Three of these pins, 600,000 a year, stand in the fork half of a folding cutlery handle: one is the fulcrum of a leaf spring, one its anchor, and one the stop on which the folded fork lands. Each passes a 0.5 mm outer plate, and all but the stop also the 1.6 mm spring, both with 2.5 mm holes, in a layer that must stay 1.65 mm high, and ends in a 0.7 mm plate with a 1.8 mm hole, countersunk at 90 degrees to 2.7 mm and flush on its far face. The spring's nose pushes with 220 N, 46 mm before the fulcrum, and the anchor is 38 mm behind it; outside the first plate a 2 mm aluminium scale, whose edge is 5.1 mm from the pin's centre, has to be held by the same pin in wet use.

The fulcrum has the hardest job. It carries 220 x 84 / 38 = 486 N, and one pin design serves all three places. It is stainless 304, cold headed from wire, tough against rust and still ductile enough to peen.

The 2.4 mm shank drops into 2.5 mm holes. Between the plates the 486 N bends it to about 200 MPa. The shank is 2.15 mm long from head to shoulder, which holds the layer at 1.65 mm however hard the tail is peened. The tail is 1.8 mm thick and fills the countersink flush; its share, 232 N, shears it at 91 MPa.

The head is 3.4 mm across and 1.2 mm high, with a knurled rim for a press seat in the scale. At that size the scale's edge is 1.5 head diameters away, which leaves 3.4 mm of soft aluminium beside the head.

The model, in CadQuery:

```python
"""Short spring pin."""

import cadquery as cq

LAYER = 1.65  # between liners, kept by the pins' shoulders: 0.15 of side play for a tang and 0.05 for a spring
LINER_T = 0.5  # hard-rolled strip, backed by a scale or a tool
MATE_T = 0.7  # the two mating liners have nothing behind them
PIN_HOLE = 2.5
PIN_PLAY = 0.1  # every shank is this much under its hole, and so is a tail until it is peened
PIN_TAIL = 1.8
SINK = 0.45  # depth of their 90 degree countersinks
PIN_HEAD = 3.4
HEAD_H = 1.2
HEAD_R = 0.3
SHORT_GRIP = LINER_T + LAYER  # head to shoulder
SHORT_SPRING_PIN = (PIN_HEAD, HEAD_H, PIN_HOLE - PIN_PLAY, SHORT_GRIP, PIN_TAIL)


def rivet(head_d, head_h, shank, grip, tail):
    """As set: the head lies below z = 0, the shoulder at z = grip bears a mating liner, and the tail is peened flush into its countersink."""
    end = grip + MATE_T
    return (
        cq.Workplane("XZ")
        .moveTo(0, -head_h)
        .lineTo(head_d / 2 - HEAD_R, -head_h)
        .tangentArcPoint((HEAD_R, HEAD_R))
        .lineTo(head_d / 2, 0)
        .lineTo(shank / 2, 0)
        .lineTo(shank / 2, grip)
        .lineTo(tail / 2, grip)
        .lineTo(tail / 2, end - SINK)
        .lineTo(tail / 2 + SINK, end)
        .lineTo(0, end)
        .close()
        .revolve(360, (0, 0, 0), (0, 1, 0))
    )


result = rivet(*SHORT_SPRING_PIN)
```
